Connects a flat crank to a gearbox's output shaft. Measure from the shaft's shoulder, outward.

- Shaft: 50 k6, 85 mm long from a 60 mm shoulder, with an M16 thread in its end. A screw and washer there must clamp the hub against the shoulder.
- Key: 14 × 9 × 80 with round ends, standing 3.5 mm out of the shaft.
- Crank: S355 plate, 15 mm thick, lying from 9 to 24 mm; its round end is 112 mm across. It is welded to the hub.
- A fixed plate with an 84 mm hole surrounds the first 2 mm.
- Torque: 1,200 N m in service, reversing, and 2,300 N m at most.
- The key must not rattle when the load reverses.

Volume: 60 a year.

The key decides the material. At 2,300 N m it pushes with 2,300 / 0.025 = 92 kN on 3.5 mm of height and 66 mm of straight length: 398 MPa. S355 would yield, so the hub is 42CrMo4, although it then has to be preheated for welding.

It is turned, 86 mm long. That is 1 mm more than the shaft, so the end washer clamps the hub and not the shaft. A 70 mm spigot, 24 mm long, passes through the crank to the shoulder and clears the 84 mm hole by 7 mm all round. The 78 mm body behind it gives the plate a step to sit against.

Bore and keyway are finished after welding, which would pull them out of true. Over the keyway 6.2 mm of wall remain in the spigot. An M8 set screw in a cross hole presses on the key and keeps it seated, but does not stop the rattle: at 1,200 N m the key's side pushes with 1,200 / 0.025 = 48 kN, and the screw's friction holds a few kilonewtons at best. A keyway 14 mm wide with no fit, only the general ±0.2 mm of ISO 2768-m, would leave a 14 h9 key up to 0.2 + 0.043 = 0.243 mm of play. The keyway is therefore 14 P9, which is 13.939 to 13.982 mm wide. The narrowest key, 13.957 mm, could still have 0.025 mm of play in the widest keyway, so each hub gets a key no narrower than its keyway. Where the key stands out of the shaft, its sides are dressed until the hub pushes on without side play.

CAD program (build123d, mm):

```python
"""Crank boss. z = 0 is its outer end, under the washer; the shaft's shoulder is at z = 86."""

from build123d import *

KEYWAY_DEPTH = 3.8
KEY_PRESS = 0.03  # the keyway is 14 P9, drawn within its band; the key is dressed to it
CRANK_BOSS_D, CRANK_BOSS_L, CRANK_SPIGOT, CRANK_SPIGOT_L = 78, 62, 70, 24
TILT_SHAFT_D, TILT_KEY = 50, (14, 9, 80)  # key to DIN 6885
LOW = (Align.CENTER, Align.CENTER, Align.MIN)
CUT = Mode.SUBTRACT


def block(x0, x1, y0, y1, z0, z1, mode=Mode.ADD):
    with Locations(((x0 + x1) / 2, (y0 + y1) / 2, (z0 + z1) / 2)):
        Box(abs(x1 - x0), abs(y1 - y0), abs(z1 - z0), mode=mode)


def rounds(d, z0, z1, at=((0, 0),), plane=Plane.XY, mode=Mode.ADD):
    with Locations(*[plane.location * Pos(x, y, min(z0, z1)) for x, y in at]):
        Cylinder(d / 2, abs(z1 - z0), align=LOW, mode=mode)


def holes(d, z0, z1, at=((0, 0),), plane=Plane.XY):
    rounds(d, z0, z1, at, plane, CUT)


def outline(points, plane=Plane.XY, radii=None):
    """A polygon; radii gives the radius of the corners that are round, by their number."""
    with BuildSketch() as sketch:
        Polygon(*points, align=None)
        for k, r in (radii or {}).items():
            fillet(sketch.vertices().sort_by_distance((*points[k], 0))[0], r)
    face = sketch.sketch.face()
    return plane * (face if face.normal_at().Z > 0 else -face)


def turned(*points):
    """A half section of (diameter, z) points."""
    return outline([(d / 2, z) for d, z in points], Plane.XZ)


def crank_boss_points():
    top, d = CRANK_BOSS_L + CRANK_SPIGOT_L, TILT_SHAFT_D
    return [(d + 2, 0), (CRANK_BOSS_D - 2, 0), (CRANK_BOSS_D, 1), (CRANK_BOSS_D, CRANK_BOSS_L), (CRANK_SPIGOT, CRANK_BOSS_L), (CRANK_SPIGOT, top - 1), (CRANK_SPIGOT - 2, top), (d + 2, top), (d, top - 1), (d, 1)]


KEYWAY_TO = TILT_SHAFT_D / 2 + KEYWAY_DEPTH
KEYWAY_W = TILT_KEY[0] - KEY_PRESS

with BuildPart() as part:
    revolve(turned(*crank_boss_points()), Axis.Z)
    block(0, KEYWAY_TO, -KEYWAY_W / 2, KEYWAY_W / 2, 0, CRANK_BOSS_L + CRANK_SPIGOT_L, CUT)
    holes(8, 0, CRANK_BOSS_D, [(0, CRANK_BOSS_L / 2)], Plane.YZ)

result = part.part
```
